Inside a pull starter, this piece cages the flat spiral rewind spring and holds its outer end against 270 N·mm. Heights are from the pulley's top face, which can rise 0.3 mm. The spring, of 0.45 mm strip, is 6 mm wide and 68 mm across; its outer hook, bent to a 2.05 mm mean radius, centres 35.8 mm from the axis at 0° and pulls clockwise, seen from above. The pulley's 24 mm driver comes up through the middle to 7.9 mm. Three housing catches at 55.4, 167.4 and 303.4° have barbs, 3.2 mm wide, that reach in to 35.4 mm radius, from 0.7 to 2.7 mm high, on arms at 36.25 mm. Housing ribs, 1.8 mm thick, stand at ±13.85° outside that radius, from 2.2 mm up; over the case they begin at 8.8 mm, with a loose 0.5 mm lid beneath. It runs greased, up to 85 °C. Output is 50,000 a year.

The strip slides on this part at every pull, so I mould it in acetal, which runs well against greased steel.

It is a shallow cup, 7.5 mm high, with a 1.2 mm floor and a 1.8 mm wall. The pocket's radius is 34.2 mm, just over the spring's. A 25.4 mm hole lets the driver through with 0.7 mm to spare all round.

The outer hook passes through a slot in the wall and hangs on a round nose of 1.6 mm radius. The slot is open at the rim, so the spring drops in from above. Two tangs, 1.8 mm thick at ±10.5°, stand just inside the housing's ribs and take the torque; the floor runs out between them.

Three notches, 2 mm high in the foot of the wall, take the barbs, so the case snaps in without screws. The walls have 0.6° of draft.

The part in FreeCAD (millimetres):

```python
"""Spring case. z = 0 is its underside, 0.7 mm above the pulley's top face."""

import FreeCAD as App
import Part
from FreeCAD import Vector
from math import cos, radians, sin, tan

WINDOW_ANGLES = (10, 122, 258)  # in the housing's own angles: it has a window over each catch
WINDOW_L = 6
DRAFT = 1
RIBS = 13
RIB_ANGLE = WINDOW_ANGLES[0] + 180 / RIBS  # each window lies between two ribs
CATCH_H = 2
BARB = 0.6
SPRING_R = 12.25
SPRING_TURNS = 20.5
SPRING_PITCH = 1.05
HOOK_R = 2.05
CASE_R = 34.2
CASE_WALL = 1.8
CASE_FLOOR = 1.2
CASE_H = 7.5
CASE_PLAY = 0.25
TANG_ANGLE = 10.5
CASE_HOLE_R = 12.7
NOSE_R, NOSE_PLAY = 1.6, 0.2  # the spring's outer hook hangs on this nose, with this play at its sides
SPRING_OUT = SPRING_R + SPRING_TURNS * SPRING_PITCH
CASE_OUT = CASE_R + CASE_WALL
CASE_ANGLE = RIB_ANGLE - 2.5 * 360 / RIBS  # the outer hook lies midway between two ribs, away from the windows


def polar(r, angle):
    return Vector(r * cos(radians(angle)), r * sin(radians(angle)), 0)


def taper(length, angle=DRAFT):
    return length * tan(radians(angle))


def outward_block(r, angle, length, width, height, draft):
    """A drafted block that reaches outward from radius r."""
    inset = taper(height, draft)
    # the wedge narrows along y, so it is then stood upright
    block = Part.makeWedge(
        r, 0, -width / 2, -width / 2 + inset, r + inset,
        r + length, height, width / 2, width / 2 - inset, r + length - inset,
    )
    block.rotate(Vector(0, 0, 0), Vector(1, 0, 0), 90)
    block.rotate(Vector(0, 0, 0), Vector(0, 0, 1), angle)
    return block


def case_notches():
    """Where the barbs of the housing's catches lie."""
    return [
        outward_block(CASE_OUT - BARB - CASE_PLAY, angle - CASE_ANGLE, CASE_WALL, WINDOW_L, CATCH_H, DRAFT)
        for angle in WINDOW_ANGLES
    ]


lean = taper(CASE_H, 0.6)
case = Part.makeCone(CASE_OUT, CASE_OUT - lean, CASE_H)
case = case.cut(Part.makeCone(CASE_R, CASE_R + lean, CASE_H, Vector(0, 0, CASE_FLOOR)))

# slot and nose for the spring's outer hook
slot_section = Part.makePolygon([
    Vector(0, 0, CASE_FLOOR),
    Vector(0, 3.5, CASE_FLOOR),
    Vector(0, 3.5 + lean, CASE_FLOOR + CASE_H),
    Vector(0, -lean, CASE_FLOOR + CASE_H),
    Vector(0, 0, CASE_FLOOR),
])
slot = Part.Face(slot_section).extrude(Vector(2 * CASE_OUT, 0, 0))
nose = Part.makeCone(NOSE_R, NOSE_R - lean, CASE_H, Vector(SPRING_OUT + HOOK_R, NOSE_PLAY, 0))
case = case.cut(slot).fuse(nose)

# two tangs, which stand between two ribs of the housing, and the floor between them
for angle in (-TANG_ANGLE, TANG_ANGLE):
    case = case.fuse(outward_block(CASE_R + 0.5, angle, 5, CASE_WALL, CASE_H, 0.6))
tang_outline = Part.makePolygon([
    Vector(0, 0, 0),
    polar(CASE_OUT + 3.5, -TANG_ANGLE),
    polar(CASE_OUT + 3.5, TANG_ANGLE),
    Vector(0, 0, 0),
])
tang_floor = Part.Face(tang_outline).extrude(Vector(0, 0, CASE_FLOOR))
case = case.fuse(tang_floor)

for notch in case_notches():
    case = case.cut(notch)
case = case.cut(Part.makeCylinder(CASE_HOLE_R, 2 * CASE_H, Vector(0, 0, -CASE_H)))

result = case.removeSplitter()
Part.show(result)
```
